A track is tensioned by sliding its front wheel's M4 axle screw along a slot in the robot's side wall, and this part keeps the wheel at its distance from that wall. With z = 0 on the wheel bearing's inner ring (4 mm bore, 5.5 mm outside, shield and turning outer ring just beyond) the wall's face is at z = 18; the wall is 2 mm of 5052 aluminium, its slot is 4.5 mm wide and lets the axle stand up to 3 mm either side of the middle, and a 12 mm washer and nut pull from behind with up to 1.9 kN. When the motor stalls in reverse, the track pulls the wheel along the slot with 60 N, 30 mm from the wall. The robots work indoors, and 4,000 of these are needed a year.

The difficulty is the slot. A plain 7 mm tube would rest on two slivers beside it, 9 mm² in all, and 1.9 kN would press there with about 200 MPa, past the wall's yield. So the tube ends in a foot 16 mm across and 3 mm thick. It bears on some 158 mm², at 12 MPa.

The foot also resists tilting. The track's pull makes 60 N × 30 mm = 1.8 N m, and the clamped foot stays closed to more than 2 N m even with the axle at the end of its slot.

At the bearing the 7 mm tube is chamfered to 5.5 mm, so it touches only the inner ring. The bore is 4.2 mm and the whole length 18 mm. Foot and tube are turned in one piece from 6061 bar, with the bearing's end outward, so all of it is cut in one clamping.

The part in FreeCAD (millimetres):

```python
"""Idler foot."""

import FreeCAD as App
import Part
from FreeCAD import Vector

SLEEVE_LENGTH = 18
SLEEVE_D = 7
TUBE_D, TUBE_BORE = 5.5, 4.2  # the bearing's end tapers to 5.5, clear of the shield; the M4 axle passes the bore
FOOT_D, FOOT_THICK = 16, 3  # the idler's sleeve bridges the slot on a foot: 12 MPa on the wall, and it stays flat to 2.6 N m
SLEEVE_NOSE = (SLEEVE_D - TUBE_D) / 2


def bearing_sleeve(length):
    """z = 0 on the bearing's inner ring."""
    sleeve = Part.makeCylinder(SLEEVE_D / 2, length)
    sleeve = sleeve.makeChamfer(SLEEVE_NOSE, [e for e in sleeve.Edges if e.BoundBox.ZMax < 0.01])
    return sleeve.cut(Part.makeCylinder(TUBE_BORE / 2, length))


def make_idler_foot():
    base = Vector(0, 0, SLEEVE_LENGTH - FOOT_THICK)
    foot = Part.makeCylinder(FOOT_D / 2, FOOT_THICK, base)
    foot = foot.cut(Part.makeCylinder(TUBE_BORE / 2, FOOT_THICK, base))
    return bearing_sleeve(SLEEVE_LENGTH).fuse(foot).removeSplitter()


result = make_idler_foot()
Part.show(result)
```
